In a robot's wrist, this part links the servo that swings the hand sideways to the next servo, which turns the hand. The first servo's output horn and idler face outwards, 22.5 mm either side of its middle, each with four M2.5 threads on a 20 mm circle, at 45° to the hand's direction, and a screw head at the centre. Its rounded nose sweeps a radius of 20.3 mm as the link turns 90° each way.

The second servo's back is square to the hand's direction, with M2.5 threads 11 mm either side across it and 8 mm either side along the first servo's axis. It should sit as near that axis as possible, at most 30 mm off, since every millimetre adds to the load. The servo's peak torque is 10 Nm; dust and knocks are normal, and two links are made a year.

Holding a servo at both ends calls for a U, and a folded sheet gives one in two bends. I choose 5052-H32, which folds to a 2.5 mm inside radius without cracking, in 2.28 mm sheet.

The arms' inner faces are 45 mm apart, flat on horn and idler. The web goes as close as the nose allows: 20.3 mm of sweep, 1.4 mm of air, 2.5 mm for the screw heads inside and the sheet itself put its outer face 26.5 mm from the axis.

The arms are 32 mm wide and end in a half circle round the axis. If the horn's arm takes all 10 Nm, it bends in its own plane at 10,000 / (2.28 × 32² / 6) = 26 MPa. The four horn screws carry 10 / 0.010 / 4 = 250 N each. An 8.5 mm hole in each arm clears the centre screw.

CAD program (CadQuery, mm):

```python
"""Yaw yoke."""

from math import cos, radians, sin
import cadquery as cq

YOKE_T = 2.28
CLEAR = {2.5: 2.9, 3: 3.4, 4: 4.5, 5: 5.5, 6: 6.6}  # ISO 273
BEND_R = 2.5


def circle_of(count, diameter, start=0.0, centre=(0, 0)):
    turns = [radians(start + 360 * k / count) for k in range(count)]
    return [(centre[0] + diameter / 2 * cos(t), centre[1] + diameter / 2 * sin(t)) for t in turns]


def grid(us, vs):
    return [(u, v) for u in us for v in vs]


HORN_Z = 22.5
HORN_SCREWS = circle_of(4, 20, 45)
SERVO_BACK = grid((-11, 11), (-8, 8))
YOKE_HALF = 16
ROLL_WEB = 26.5


def stadium(y0, y1, r, height):
    """A stadium along y, standing height above and below the XY plane."""
    return (
        cq.Workplane("XY", origin=(0, (y0 + y1) / 2, 0))
        .slot2D(abs(y1 - y0) + 2 * r, 2 * r, 90)
        .extrude(height, both=True)
    )


def rounded_block(y1, half_z, r):
    """An oversize block that ends at y1, with its two edges there rounded."""
    y0 = -2 * YOKE_HALF
    return (
        cq.Workplane("XY", origin=(0, (y0 + y1) / 2, 0))
        .box(4 * YOKE_HALF, y1 - y0, 2 * half_z)
        .edges("|X and >Y")
        .fillet(r)
    )


def yoke(web, web_screws):
    """Straddles a servo about z; its web's outer face is at y = web."""
    out = HORN_Z + YOKE_T
    horn_holes = (
        cq.Workplane("XY")
        .pushPoints(HORN_SCREWS)
        .circle(CLEAR[2.5] / 2)
        .extrude(2 * out, both=True)
    )
    horn_bore = cq.Workplane("XY").circle(8.5 / 2).extrude(2 * out, both=True)
    web_holes = (
        cq.Workplane("XZ", origin=(0, web, 0))
        .pushPoints(web_screws)
        .circle(CLEAR[2.5] / 2)
        .extrude(YOKE_T)
    )
    return (
        rounded_block(web, out, BEND_R + YOKE_T)
        .cut(rounded_block(web - YOKE_T, HORN_Z, BEND_R))
        .intersect(stadium(0, 2 * web, YOKE_HALF, 2 * out))
        .cut(horn_holes)
        .cut(horn_bore)
        .cut(web_holes)
    )


result = yoke(ROLL_WEB, SERVO_BACK)
```
